At the top of each electric cylinder the rod has to carry a universal joint. Design the flange between them, with its underside as datum.

The joint's own flange is 100 mm across and 7 mm thick. It has a 56.9 × 2 mm pilot and eight M6 × 16 bolts on an 84 mm circle, entered from above. The rod comes from below. Its end is 43 mm across, with four flats 2.3 mm long and 39.9 mm apart, each facing midway between two of the bolts, and has an M35 × 1.5 thread inside. A hollow screw for that thread has a 90° head, 41.5 mm across, and is tightened to 100 N m from above. It must end up below the joint's pilot.

The rod must always go back at the same angle or a quarter turn from it. Push and pull reach 8.1 kN. A cap stands 11 mm below when the rod is in, and as little as 2.5 mm when the rod overruns into its buffer, so nothing may hang down. Indoors, 360 a year.

The bolts set the thickness. An M6 × 16 leaves 9 mm below the joint's 7 mm flange, so a 9 mm disc uses all of it, with threads right through and nothing sticking out below.

From above, a 57 × 2.5 mm recess takes the pilot, and a 90° cone under it takes the screw's head flush with the recess's floor. From below, a 40 mm square pocket, 2 mm deep, fits over the rod's flats. It sets the angle and stops the rod from turning while the screw is tightened.

Along the pocket's flat sides the cone leaves as little as 3.25 mm of web in height, and 2.3 mm measured square to the cone. When the rod pushes, 8.1 kN shears it at about 20 MPa on a 40 mm circle, which C45 carries easily; its bending is to be tested. The steel also holds the M6 threads well. The disc is turned; pocket and bolt holes are milled and drilled, and it is blackened.

The model, in build123d:

```python
"""Rod flange."""

import math
from build123d import *

def sin(degrees):
    return math.sin(math.radians(degrees))


def cos(degrees):
    return math.cos(math.radians(degrees))


def polar(radius, angle):
    return radius * cos(angle), radius * sin(angle)


LEAD = 0.5  # lead-in chamfer
FLANGE_D, FLANGE_T = 100, 7
BOLT_CIRCLE, BOLTS, BOLT_START = 84, 8, 22.5  # bolt circle and pilot of the ISO 7646 flange 100
PILOT_D = 57
RECESS_DEPTH = 2.5
BOLT = 6
BOLT_L = 16
ROD_SUNK = 2
ROD_FLANGE_T = BOLT_L - FLANGE_T
ROD_KEY = 40
KEY_POCKET_RADIUS = 12
FLANGE_HOLE_D = 35.5
FLANGE_SEAT_D = 42.5


def circle_of(diameter, count, start=0):
    return [polar(diameter / 2, start + k * 360 / count) for k in range(count)]


BOLT_HOLES = circle_of(BOLT_CIRCLE, BOLTS, BOLT_START)


def contour(corners):
    """Corners (diameter, z) or (diameter, z, chamfer) of a turned section, as points with the chamfers cut."""
    points = []
    for before, here, after in zip(corners[-1:] + corners, corners, corners[1:] + corners[:1]):
        for other in (before, after) if len(here) == 3 else (here,):
            step = here[2] / math.hypot((other[0] - here[0]) / 2, other[1] - here[1]) if other is not here else 0
            points.append((here[0] + (other[0] - here[0]) * step, here[1] + (other[1] - here[1]) * step))
    return points


def section(corners):
    """The half section of a turned piece, ready to revolve about z."""
    with BuildSketch(Plane.XZ) as sketch:
        Polygon(*[(d / 2, z) for d, z in contour(corners)], align=None)
    return sketch.sketch


class Bore(BasePartObject):
    """A hole that goes down from its place, in steps of (diameter, depth)."""

    def __init__(self, *steps):
        solids = [Solid.make_cylinder(d / 2, depth, Plane(origin=(0, 0, -depth))) for d, depth in steps]
        super().__init__(solids[0].fuse(*solids[1:]) if solids[1:] else solids[0], mode=Mode.SUBTRACT)


ROD_FLANGE_WEB = ROD_FLANGE_T - RECESS_DEPTH
ROD_FLANGE_OUTSIDE = [(FLANGE_D, 0, LEAD), (FLANGE_D, ROD_FLANGE_T)]
ROD_FLANGE_INSIDE = [(PILOT_D, ROD_FLANGE_T, LEAD), (PILOT_D, ROD_FLANGE_WEB), (FLANGE_SEAT_D, ROD_FLANGE_WEB),
                     (FLANGE_HOLE_D, ROD_FLANGE_WEB - (FLANGE_SEAT_D - FLANGE_HOLE_D) / 2), (FLANGE_HOLE_D, 0)]
KEY_POCKET_EDGE = 0.3

with BuildPart() as flange:
    revolve(section(ROD_FLANGE_OUTSIDE + ROD_FLANGE_INSIDE))
    with BuildSketch():
        RectangleRounded(ROD_KEY, ROD_KEY, KEY_POCKET_RADIUS)
    extrude(amount=ROD_SUNK, mode=Mode.SUBTRACT)
    chamfer(flange.faces().sort_by(Axis.Z)[0].inner_wires()[0].edges(), KEY_POCKET_EDGE)
    with Locations(*[(*point, ROD_FLANGE_T) for point in BOLT_HOLES]):
        Bore((BOLT, ROD_FLANGE_T))

result = flange.part
```
